Two AA cells, up to 14.5 x 50.5 mm, lie side by side on the deck of a toy robot in a compartment that also bears its knife switch. From the middle of its underside (x across, y rearward), M3 screws go down at (-2.5, 24) and (-2.5, -24), 2.4 mm screw heads and crossing 1.2 mm leads pass beneath, contacts on 2.5 mm rivets sit at x = ±7.8 at both ends and take 6.3 mm of length beyond a 50.3 mm cell (each pair has a spring, which yields to longer ones), the rear one at +7.8 having a 4 mm shoulder, and a retainer's two legs, 1.4 mm thick, hook under the floor near y = -13 and 1. A 6.4 mm wide blade turns inside the front wall about x = -7.8 and must stop at 22 and about 130 degrees above the level, the switch's 0.5 mm thick jaw is riveted inside the same wall at x = 7.8 and must not turn, a cover locates on the rear by two 1.6 mm pegs 9 mm apart and 11.7 mm above the underside, a hand presses with 30 N, and 100,000 are needed a year.

So many seats in one insulating body call for injection moulding, and ABS is tough and takes solvent cement. The body is 33 x 59.1 x 14.5 mm, with a 1.1 mm floor and walls of 1.1 to 1.4 mm.

- **Cells:** four fingers curve over them. Windows in the floor let the core form the fingers from below, so only the front and rear faces need slides. The sides drop to 6 mm in the middle for a grip on the cells.
- **Feet:** four, 3 mm high, clear leads and screw heads. They are hollow, and two take the M3 heads.
- **Switch:** a step on the front wall slopes at 22 degrees under the shut blade, and the jaw's foot stands on the floor between the step's flank and the right side wall, which keep it from turning. The left side wall, 12.3 mm high, stops the blade at 129.
- **Retainer:** a ridge between the cells has funnels 2 mm wide to each side, which lead the legs into their slots.
- **Front face:** 0.3 mm recesses take the rivets' set ends.

CAD program (CadQuery, mm):

```python
"""Holder."""

import math
import cadquery as cq

DRAFT = 0.6  # degrees, on deep moulded walls
LEAN = math.tan(math.radians(DRAFT))
INNER_R = 0.4  # corners of the nick
MOUNT_D = 3.2
CELL_D = 14.3
CELL_L = 50.3
CELL_MOST = 14.5  # the largest that the standard allows
CELL_X = 7.8
SPRING_L = 3.5
RIVET_HOLE = 2.6
FLANGE_T = 0.5
CONE_H = 1.4
SHOULDER_HOLE = 4.15
TAG_T = 0.5
BLADE_W = 6.4
BLADE_T = 0.6
HEEL_D = 9
BLADE_SHUT = 22
DISC_H = 0.28
SHOULDER_L = BLADE_T + DISC_H
JAW_T = 0.5
HOLDER_W, HOLDER_H, HOLDER_TOP_R, HOLDER_FOOT_R, HOLDER_EDGE_R = 33, 14.5, 4.5, 2.5, 0.4
HOLDER_FLOOR, FRONT_WALL, SIDE_WALL = 1.1, 1.4, 1.35
RECESS_D, RECESS_DEPTH, RING_D, RING_DEPTH = 6.2, 0.3, 8.4, 0.1
NICK_W, NICK_H, NICK_DEPTH, NICK_RIB = 4, 1.6, 0.2, 0.7  # in the middle of the front wall's top edge
GRIP = FRONT_WALL - RECESS_DEPTH + JAW_T
SHOULDER_GRIP = FRONT_WALL - RECESS_DEPTH + SHOULDER_L
REAR_WALL = GRIP - TAG_T
PLUS_SEAT_W, PLUS_SEAT_T, PLUS_SEAT_RAMP = 10.6, SHOULDER_GRIP - GRIP, 1.5  # the rear wall is thicker under the plus rivet
CELL_Z = HOLDER_FLOOR + CELL_D / 2
HOLDER_L = FRONT_WALL + SHOULDER_L + CONE_H + CELL_L + SPRING_L + FLANGE_T + REAR_WALL
FRONT_IN, REAR_IN = FRONT_WALL - HOLDER_L / 2, HOLDER_L / 2 - REAR_WALL
SIDE_IN = HOLDER_W / 2 - SIDE_WALL
SIDE_H, WAIST_H = 12.3, 6
FINGER_FROM, FINGER_TO, FINGER_TIP, FINGER_ROOT_Z, FINGER_TIP_Z = 12, 24, 14.4, 9.8, 11.8
WINDOW_X = 12.3  # floor windows under the fingers
RIDGE_W, RIDGE_H, RIDGE_L, FUNNEL = 1.1, 5, 41, 2  # the ridge slopes down to the keeper's slots
STOP_FROM, STOP_TO, STOP_T = -6.5, -2.6, 1.2  # from the jaw's rivet; it stops the blade and keeps the jaw from turning
FOOT_D, FOOT_H, FOOT_WELL_D = 8.4, 3, 6.1
SCREWED_FEET, PLAIN_FEET = [(-2.5, -24), (-2.5, 24)], [(-8.5, -3), (8.5, -3)]  # here the screws' nuts clear a gear motor under the deck
PEG_X = 4.5
PEG_Z = 11.7
PEG_HOLE = 1.65
KEEPER_L = 16
KEEPER_Y = -6
KEEPER_Z = HOLDER_FLOOR + CELL_MOST  # high enough to lie over the largest cells
LEG_SLOT = (1.7, 4)


def drafted_post(x, y, d, root, end):
    """A round post or well, d across at root, that narrows toward end."""
    return cq.Workplane("XY", origin=(x, y, root)).circle(d / 2).extrude(end - root, taper=DRAFT)


def finger_room():
    """What lies under a cell finger, seen from the front: it opens through the floor."""
    return [(WINDOW_X, 0), (SIDE_IN + 0.2, 0), (SIDE_IN + 0.2 - FINGER_ROOT_Z * LEAN, FINGER_ROOT_Z), (FINGER_TIP, FINGER_TIP_Z)]


def finger_spans():
    return [(-FINGER_TO, -FINGER_FROM), (FINGER_FROM, FINGER_TO)]


def holder_section():
    lean = (HOLDER_H - HOLDER_FOOT_R) * LEAN
    points = [(-HOLDER_W / 2, 0), (HOLDER_W / 2, 0), (HOLDER_W / 2, HOLDER_FOOT_R), (HOLDER_W / 2 - lean, HOLDER_H),
              (lean - HOLDER_W / 2, HOLDER_H), (-HOLDER_W / 2, HOLDER_FOOT_R), (-HOLDER_W / 2, 0)]
    return (
        cq.Sketch()
        .polygon(points)
        .vertices(">Y").fillet(HOLDER_TOP_R)
        .reset()
        .vertices("<Y").fillet(HOLDER_FOOT_R - 0.01)
        .reset()
    )


def tapered_block(x0, x1, y0, y1, z0, z1, grow):
    """A block whose sides lean out (grow = 1) or in (grow = -1) from z0 to z1 by the draft."""
    more = 2 * grow * abs(z1 - z0) * LEAN
    return (
        cq.Workplane("XY", origin=((x0 + x1) / 2, (y0 + y1) / 2, z0))
        .rect(x1 - x0, y1 - y0)
        .workplane(offset=z1 - z0)
        .rect(x1 - x0 + more, y1 - y0 + more)
        .loft(ruled=True)
    )


def finger_core(y0, y1):
    """The room under the right finger that runs from y0 to y1."""
    return (
        cq.Workplane("XZ", origin=(0, y1 + 1, 0))
        .polyline(finger_room()).close()
        .extrude(y1 - y0 + 2)
        .intersect(tapered_block(0, HOLDER_W, y0 - 0.2, y1 + 0.2, 0, HOLDER_H, -1))
    )


LEG_SLOTS = [KEEPER_Y + way * (KEEPER_L / 2 + KEEPER_Z * LEAN + 0.05 - LEG_SLOT[1] / 2) for way in (-1, 1)]
STOP_RISE = 2 * CELL_X * math.tan(math.radians(BLADE_SHUT)) - BLADE_W / 2 / math.cos(math.radians(BLADE_SHUT))
FRONT_HOLES = [(-CELL_X, CELL_Z, RIVET_HOLE), (CELL_X, CELL_Z, RIVET_HOLE)]  # x, z, diameter
REAR_HOLES = [(-CELL_X, CELL_Z, RIVET_HOLE), (CELL_X, CELL_Z, SHOULDER_HOLE), (-PEG_X, PEG_Z, PEG_HOLE), (PEG_X, PEG_Z, PEG_HOLE)]

seat = (CELL_Z - HEEL_D / 2 - HOLDER_FLOOR) * LEAN
front, rear = -HOLDER_L / 2, HOLDER_L / 2
outside = cq.Workplane("XZ", origin=(0, rear, 0)).placeSketch(holder_section()).extrude(HOLDER_L)
holder = outside.faces("<Y").edges().fillet(HOLDER_EDGE_R)

# The bay for both cells
bay = (
    tapered_block(-SIDE_IN, SIDE_IN, FRONT_IN + seat, REAR_IN - seat, HOLDER_FLOOR, HOLDER_H, 1)
    .edges("|Y and <Z")
    .fillet(HOLDER_FOOT_R - HOLDER_FLOOR)
)
holder = holder.cut(bay)
lift = (SIDE_H - HOLDER_FLOOR) * LEAN - seat
holder = holder.cut(tapered_block(-HOLDER_W, HOLDER_W, FRONT_IN - lift, REAR_IN + lift, SIDE_H, HOLDER_H, 1))

# Four fingers curve over the cells
for y0, y1 in finger_spans():
    finger = tapered_block(FINGER_TIP, HOLDER_W, y0, y1, FINGER_ROOT_Z - 1, HOLDER_H, -1).intersect(outside)
    core = finger_core(y0, y1)
    holder = holder.union(finger).union(finger.mirror("YZ"))
    holder = holder.cut(core).cut(core.mirror("YZ"))

# The sides are cut down in the middle, for a grip on the cells
holder = holder.cut(tapered_block(-HOLDER_W, HOLDER_W, -FINGER_FROM - 0.3, FINGER_FROM + 0.3, WAIST_H, HOLDER_H, 1))

# The ridge between the cells, with a funnel down to each of the keeper's slots
ridge = tapered_block(-RIDGE_W / 2, RIDGE_W / 2, -RIDGE_L / 2, RIDGE_L / 2, HOLDER_FLOOR, RIDGE_H, -1)
mouth, throat, rise = LEG_SLOT[1] / 2 + FUNNEL, LEG_SLOT[1] / 2, RIDGE_H - HOLDER_FLOOR
for y in LEG_SLOTS:
    ridge = ridge.cut(
        cq.Workplane("YZ", origin=(-RIDGE_W, y, HOLDER_FLOOR))
        .polyline([(-throat, 0), (throat, 0), (mouth, rise), (-mouth, rise)]).close()
        .extrude(2 * RIDGE_W)
    )
holder = holder.union(ridge)
for y in LEG_SLOTS:
    holder = holder.cut(
        tapered_block(-LEG_SLOT[0] / 2, LEG_SLOT[0] / 2, y - LEG_SLOT[1] / 2, y + LEG_SLOT[1] / 2, 0, RIDGE_H, 1)
    )

# The shut blade lies on the stop's sloping top
shut = math.radians(BLADE_SHUT)
blade_plane = cq.Plane(origin=(CELL_X, 0, CELL_Z + STOP_RISE), xDir=(0, 1, 0), normal=(-math.sin(shut), 0, math.cos(shut)))
stop = tapered_block(
    CELL_X + STOP_FROM, CELL_X + STOP_TO, FRONT_IN - 0.5, FRONT_IN + STOP_T, HOLDER_FLOOR, HOLDER_H, -1
).cut(cq.Workplane(blade_plane).rect(2 * HOLDER_L, 2 * HOLDER_L).extrude(HOLDER_H))
holder = holder.union(stop)

# Seat of the rear plus rivet, ramped at the top for the cell's cap
ramp_plane = cq.Plane(origin=(0, REAR_IN + 0.2, HOLDER_H), xDir=(1, 0, 0), normal=(0, -PLUS_SEAT_RAMP, PLUS_SEAT_T))
plus_seat = tapered_block(
    CELL_X - PLUS_SEAT_W / 2, CELL_X + PLUS_SEAT_W / 2, REAR_IN - PLUS_SEAT_T - seat, REAR_IN + 0.5, HOLDER_FLOOR, HOLDER_H, -1
).cut(cq.Workplane(ramp_plane).rect(2 * HOLDER_L, 2 * HOLDER_L).extrude(HOLDER_H))
holder = holder.union(plus_seat)

# Four hollow feet leave room for the leads and the bolts' heads; two take the screws
for x, y in SCREWED_FEET + PLAIN_FEET:
    holder = holder.union(drafted_post(x, y, FOOT_D, 0, -FOOT_H))
    holder = holder.cut(drafted_post(x, y, FOOT_WELL_D, HOLDER_FLOOR, HOLDER_FLOOR - FOOT_H))
holder = holder.cut(cq.Workplane("XY").pushPoints(SCREWED_FEET).circle(MOUNT_D / 2).extrude(-FOOT_H))

# Front face: a stepped recess round each rivet's star, and the nick
for d, depth in ((RING_D, RING_DEPTH), (RECESS_D, RECESS_DEPTH)):
    holder = holder.cut(
        cq.Workplane("XZ", origin=(0, front, 0))
        .pushPoints([(-CELL_X, CELL_Z), (CELL_X, CELL_Z)])
        .circle(d / 2)
        .extrude(-depth)
    )
nick = (
    cq.Sketch()
    .rect(NICK_W, 2 * NICK_H)
    .vertices().fillet(INNER_R)
    .reset()
    .rect(NICK_RIB, 2 * NICK_H, mode="s")
)
holder = holder.cut(cq.Workplane("XZ", origin=(0, front, HOLDER_H)).placeSketch(nick).extrude(-NICK_DEPTH))
for face, holes in ((front, FRONT_HOLES), (rear, REAR_HOLES)):
    for x, z, d in holes:
        holder = holder.cut(
            cq.Workplane("XZ", origin=(x, face + 2 * FRONT_WALL, z)).circle(d / 2).extrude(4 * FRONT_WALL)
        )

result = holder
```
